The player's end of an outdoor table has two bare corners at hip height, with thin metal edges. Cover them. The cover also locates the panel when it is laid on the frame.

Datum: the frame's outer corner and the underside of its tubes. Two steel tubes, 20 mm wide and 50 mm deep, meet there in a mitre. On top lie 1 mm of tape and a 6 mm panel, whose edges line up with the tubes' outer faces and whose corner has a 3 mm radius. The panel grows by about 0.4 mm at each side in the sun.

Each tube has an 8 mm hole in its inner wall, 30 mm from the corner and 25 mm above the underside. These are sizes in bare steel; powder coat adds about 0.08 mm to each face, also inside the hole. The cover goes on from below, before the panel. Nothing may stand above the playing face. People will knock against it in all weathers. 40,000 a year.

It must be blunt, rustproof and quick to fit, which suits a snap-on moulding in black PP. The guard is an L-shaped trough with 1.8 mm walls and arms that reach 35 mm from the corner, just past the holes.

The outer walls rise 57 mm, which is 50 + 1 + 6, so they end level with the playing face and cover the panel's edge. The inner walls stop 0.3 mm short of the tubes' tops and stay clear of the panel.

The walls lean out by 1 degree so that the part leaves the mould. At panel height this opens a gap of about 1 mm, which locates the panel and still lets it grow.

On each inner wall a barb, 4 mm wide and reaching 0.7 mm into the hole, slides up the tube on its sloping face and snaps into the hole. Its flat underside then holds the guard on. That underside needs a side core in the mould at the open end of each arm.

The barbs' undersides are 21.99 mm above the trough's floor, and the hole's lower edge, where the barb's sides meet it, is at 21.54 mm. Of these 0.45 mm the powder coat takes 0.08 mm under the tube and 0.09 mm in the hole, which leaves 0.28 mm of play. Barbs 0.3 mm lower would have only 0.15 mm, less than the coat takes, and might not snap in.

The outer edges of the guard's rim, its floor and the ends of its arms are rounded to 1 mm, since square ones would not be blunt to people who knock against them. The mould parts just below the rim's round.

CAD program (CadQuery, mm):

```python
"""Corner guard."""

from math import radians, sqrt, tan
import cadquery as cq

SKIN = 0.5
CORE = 5
PANEL = CORE + 2 * SKIN
TAPE_T = 1
APRON_W = 20
APRON_H = 50
PLASTIC = 1.8
FACE_DRAFT = 1
GRIP = 0.08
GUARD_ARM = 35
BARB_AT, BARB_W, BARB_L, BARB, BARB_HOLE = 30, 4, 6, 0.7, 8  # a corner guard snaps into a hole in each apron
PLAY = 0.3
EDGE_R = 1  # blunts the outer edges


def drafted(outline, height):
    """Solid that widens by FACE_DRAFT from the outline up."""
    top = outline.offset2D(height * tan(radians(FACE_DRAFT)), "intersection")[0]
    top = top.moved(cq.Location((0, 0, height)))
    return cq.Workplane(obj=cq.Solid.makeLoft([outline, top], True))


GUARD_H = APRON_H + TAPE_T + PANEL
BARB_Z = (APRON_H - sqrt(BARB_HOLE ** 2 - BARB_W ** 2)) / 2 + 1.5 * PLAY  # powder coat takes 0.17 of this play


def guard_block():
    arm, across = GUARD_ARM + PLASTIC, APRON_W + 2 * PLASTIC
    outline = (
        cq.Workplane("XY", origin=(-PLASTIC, -PLASTIC, -PLASTIC))
        .moveTo(PLASTIC, 0)
        .lineTo(arm, 0)
        .lineTo(arm, across)
        .lineTo(across + PLASTIC, across)
        .tangentArcPoint((across, across + PLASTIC), relative=False)
        .lineTo(across, arm)
        .lineTo(0, arm)
        .lineTo(0, PLASTIC)
        .tangentArcPoint((PLASTIC, 0), relative=False)
        .close()
    )
    block = drafted(outline.val(), PLASTIC + GUARD_H)
    return block.faces("|Z or >X or >Y").edges().fillet(EDGE_R)  # floor, rim and the arms' ends


root, tip = APRON_W + PLASTIC / 2, APRON_W - BARB
reach, slot = 2 * GUARD_ARM, APRON_W - GRIP
cavity = cq.Wire.makePolygon(
    [(0, 0, 0), (reach, 0, 0), (reach, slot, 0), (slot, slot, 0), (slot, reach, 0), (0, reach, 0)], close=True
)
guard = guard_block().cut(drafted(cavity, GUARD_H))

# the inner walls end under the panel
guard = guard.cut(
    cq.Workplane("XY", origin=(0, 0, APRON_H - PLAY)).box(reach, reach, 2 * PANEL, centered=False)
)

for plane, offset in ("XZ", -BARB_AT), ("YZ", BARB_AT):
    barb = (
        cq.Workplane(plane)
        .workplane(offset=offset)
        .moveTo(tip, BARB_Z)
        .lineTo(root, BARB_Z)
        .lineTo(root, BARB_Z + BARB_L)
        .lineTo(tip, BARB_Z + BARB_L / 4)
        .close()
        .extrude(BARB_W / 2, both=True)
    )
    guard = guard.union(barb)

result = guard
```
